Two earth cables, up to 300 kcmil each (about 16 mm over the copper), enter a switch box from the right and need a terminal.

It mounts on a flat upright bracket of 3 mm steel. Take the right-hand one of the bracket's two M8 bolt holes as the datum; the other is 21 mm to its left. The bracket continues 40 mm to the right of the datum, 35 mm to the left, and at least 30 mm above and below it. The bolts go in from the front, and a socket 18 mm across must fit over their heads.

Each cable is clamped on its own from the front with a screwdriver or key, so that one can be changed while the other stays. The terminal's metal section should be no less than that of the two cables together. Copper or aluminium cable may be used. Indoors, 1,500 a year.

The terminal is an L in section: a thin tang for the bolts and a deep block for the cables. That section is the same all the way across, so it can be extruded in 6061-T6 aluminium and sawn to 60 mm lengths, with no casting mould. It is tinned, which suits both copper and aluminium cable.

The tang is 6 mm thick. Across a bolt hole it keeps about 310 mm², just over the 304 mm² of the two cables. The block starts 12 mm from the nearer bolt, clear of the socket's 9 mm radius.

The block is 28 mm long and 40 mm high. Two 18 mm ports, 28 mm apart, take the 16 mm cables and leave 10 mm of metal between them, 7 mm at the sides and 6 mm beneath.

Each cable has its own M16 set screw from the front. Above the port there are 16 mm of thread, one full diameter, so the aluminium doesn't strip.

The part in FreeCAD (millimetres):

```python
"""Earth lug. Two cables to 300 kcmil.

The origin is the middle of the datum hole, on the bracket's front face. As mounted, x points right, y up, and z (UP below) to the front."""

import FreeCAD as App
import Part
from FreeCAD import Vector

M8_CLOSE = 8.4
EARTH_LUG_TAIL, EARTH_TANG, EARTH_LUG_BODY, EARTH_LUG_HIGH, EARTH_LUG_WIDE = -30, 6, (12, 40), 40, 60
EARTH_PORT_D, EARTH_PORT_Z, EARTH_SCREW, EARTH_LUG_PITCH, EARTH_CABLES = 18, 15, 16, 21, 28
UP = Vector(0, 0, 1)
RIGHT = Vector(1, 0, 0)


def at(x, y, z, way=UP):
    """A place whose own z points along way: for a screw, to the side of its head."""
    return App.Placement(Vector(x, y, z), App.Rotation(UP, way))


EARTH_LUG_SECTION = [(EARTH_LUG_TAIL, 0), (EARTH_LUG_BODY[1], 0), *[(x, EARTH_LUG_HIGH) for x in EARTH_LUG_BODY[::-1]],
                     (EARTH_LUG_BODY[0], EARTH_TANG), (EARTH_LUG_TAIL, EARTH_TANG)]
EARTH_LUG_BOLTS = [at(x, 0, EARTH_TANG) for x in (0, -EARTH_LUG_PITCH)]
EARTH_LUG_SCREWS = [at(sum(EARTH_LUG_BODY) / 2, side * EARTH_CABLES / 2, EARTH_LUG_HIGH) for side in (-1, 1)]
EARTH_LUG_PORTS = [at(EARTH_LUG_BODY[1], side * EARTH_CABLES / 2, EARTH_PORT_Z, RIGHT) for side in (-1, 1)]


def holes(shape, d, places, depth=16):
    for place in places:
        cylinder = Part.makeCylinder(d / 2, depth, Vector(0, 0, -depth))
        shape = shape.cut(cylinder.transformed(place.toMatrix()))
    return shape


points = [Vector(x, -EARTH_LUG_WIDE / 2, z) for x, z in EARTH_LUG_SECTION]
section = Part.Face(Part.makePolygon(points + points[:1]))
lug = section.extrude(Vector(0, EARTH_LUG_WIDE, 0))
lug = holes(lug, M8_CLOSE, EARTH_LUG_BOLTS)
lug = holes(lug, EARTH_PORT_D, EARTH_LUG_PORTS, EARTH_LUG_BODY[1] - EARTH_LUG_BODY[0])
lug = holes(lug, EARTH_SCREW, EARTH_LUG_SCREWS, EARTH_LUG_HIGH - EARTH_PORT_Z)

result = lug.removeSplitter()
Part.show(result)
```
